- Closes the front of a rack power supply's steel case. Sizes in mm: x right from the case's middle, y back from its front, z up from its underside.
- Pan: floor's top at z 1.2, inner sides at x ±214.8, their tops turned in at z 85.8. The lid lies on these and starts at y 8.6.
- The battery slides out through it: x -208.5 to -49.5, z 5.2 to 75.7, with a ridge to z 80.7 at x -155 to -103.
- Beside the battery, its screw tab (to x -31, about z 32) and its plug (x -47 to -29.6, z 45 to 76) stay within reach.
- A wall behind is riveted on at x -53, z 80.2.
- The display's two M3 screws sit 36 either side of x 160, z 43.5, across or upright. Its 20 x 8 ribbon outlet turns with it.
- The cover's snap arms, 31 high, enter along both sides at z 43.5 and spring 1.3 inwards.
- 9.4 l/s of air (170 W at a rise of 15 K) enters right of the battery; no 12 mm finger may.
- 50,000 a year.

One opening has to pass battery, tab and plug, and the rest of the sheet has to breathe. I stamp the frame from 1.2 mm galvanised DX51D in a progressive die and coat it once the case is welded.

The opening runs from x -210 to -28 and z 5 to 77, with a step up to z 82. That leaves 1.3 mm above the battery's shoulders and ridge. On the left it runs into the 32 mm notch for the snap arm, which parts the post there. The flanges above and below the notch are therefore each welded to the pan's side.

The side and bottom flanges are 14 mm deep for spot welds. The top one lies on the pan's edges and ends 0.6 mm short of the lid.

The 88 vents of 9 x 5 mm give 39 cm², so 9.4 l/s passes at 2.4 m/s. Four drawn M3 collars give 2.3 mm of thread where the sheet alone has 1.2. A 22 mm square hole passes the ribbon in both positions.

The part in CadQuery (millimetres):

```python
"""Front frame."""

import math
import cadquery as cq

W = 432
H = 87
T = 1.2  # sheet, and its inside bend radius
BEND = 2 * T
ROLL = 0.2  # the punches enter the case's sheets from outside: they roll that edge over and leave the burr inside
MID, INSIDE, DECK = H / 2, W / 2 - T, H - T  # half height, inner face of a side, underside of the lid
LAP = 14  # flanges that are welded or screwed
STRIP = 8
COLLAR = {3: 1.1}  # height of tapped collars
RIVET, RIVET_HOLE = (-53, 80.2), 2.8  # hole in the frame, with play for the welding jig
CATCH_H = 31
VENT, VENT_PITCH, VENT_COUNT, VENT_X = (9, 5), (12.5, 9), (11, 8), 43
BAY_X, BAY_Z, BAY_NOTCH = (-210, -28), (5, 77), ((-191, -98), 82)
PANEL_X = 160
PANEL_EARS = (-36, 36)
RIBBON_HOLE = 22
X, Y, Z = cq.Vector(1, 0, 0), cq.Vector(0, 1, 0), cq.Vector(0, 0, 1)


def block(x, y, z):
    """A box between two values on each axis."""
    size = [abs(b - a) for a, b in (x, y, z)]
    return cq.Workplane("XY").box(*size, centered=False).translate((min(x), min(y), min(z)))


def about(middle, size):
    return middle - size / 2, middle + size / 2


def window(x, z, r):
    """A punch through the front sheet, with rounded corners."""
    return block(x, (0, T), z).edges("|Y").fillet(r)


def flange(corner, out, up, length, reach, t=T):
    """A square bend and its leg. corner: middle of the outside edge; the sheet runs out to it, the leg reaches up from it."""
    s = math.sqrt(0.5)
    return (
        cq.Workplane(cq.Plane(corner, out, out.cross(up)))
        .moveTo(-2 * t, 0)
        .threePointArc((-2 * t + 2 * t * s, 2 * t - 2 * t * s), (0, 2 * t))
        .lineTo(0, reach)
        .lineTo(-t, reach)
        .lineTo(-t, 2 * t)
        .threePointArc((-2 * t + t * s, 2 * t - t * s), (-2 * t, t))
        .close()
        .extrude(length / 2, both=True)
    )


half, notch = INSIDE - BEND, about(MID, CATCH_H + 1)
frame = (
    block((-half, half), (0, T), (T + BEND, H - BEND))
    .union(flange((0, 0, H), Z, Y, 2 * half, STRIP))
    .union(flange((0, 0, T), -Z, Y, 2 * half, LAP))
)
for side in (-1, 1):
    for low, high in ((T + BEND, notch[0]), (notch[1], DECK - BEND)):
        frame = frame.union(flange((side * INSIDE, 0, (low + high) / 2), X * side, Y, high - low, LAP))
    frame = frame.cut(block((side * (half - 1.5), side * W), (0, T), notch))  # the bezel's arms pass here

# the battery's opening, which runs into the left notch; its edge and the top flange's rear edge are rolled
frame = (
    frame.cut(window(BAY_X, BAY_Z, 1))
    .cut(window(BAY_NOTCH[0], (BAY_NOTCH[1] - 10, BAY_NOTCH[1]), 1))
    .cut(block(about(-half, 10), (0, T), notch))
)
bay = cq.selectors.BoxSelector(
    (BAY_X[0] - 0.1, -0.1, BAY_Z[0] - 0.1), (BAY_X[1] + 0.1, 0.1, BAY_NOTCH[1] + 0.1)
)
frame = frame.faces("<Y").edges(bay).chamfer(ROLL)
frame = frame.faces(">Z").edges(">Y").chamfer(ROLL)

# vents, ribbon cable and rivet
vents = (
    cq.Workplane("XZ")
    .center(VENT_X, MID)
    .rarray(*VENT_PITCH, *VENT_COUNT)
    .rect(*VENT)
    .extrude(-T)
    .edges("|Y")
    .fillet(0.6)
)
frame = (
    frame.cut(vents)
    .cut(window(about(PANEL_X, RIBBON_HOLE), about(MID, RIBBON_HOLE), 3))
    .cut(cq.Workplane("XZ").center(*RIVET).circle(RIVET_HOLE / 2).extrude(-T))
)

# tapped collars for the panel
thread = 3
spots = [at for ear in PANEL_EARS for at in ((PANEL_X + ear, MID), (PANEL_X, MID + ear))]
frame = frame.union(
    cq.Workplane("XZ", origin=(0, T, 0)).pushPoints(spots).circle((thread + T) / 2).extrude(-COLLAR[thread])
).cut(
    cq.Workplane("XZ").pushPoints(spots).circle(thread / 2).extrude(-T - COLLAR[thread])
)

result = frame
```
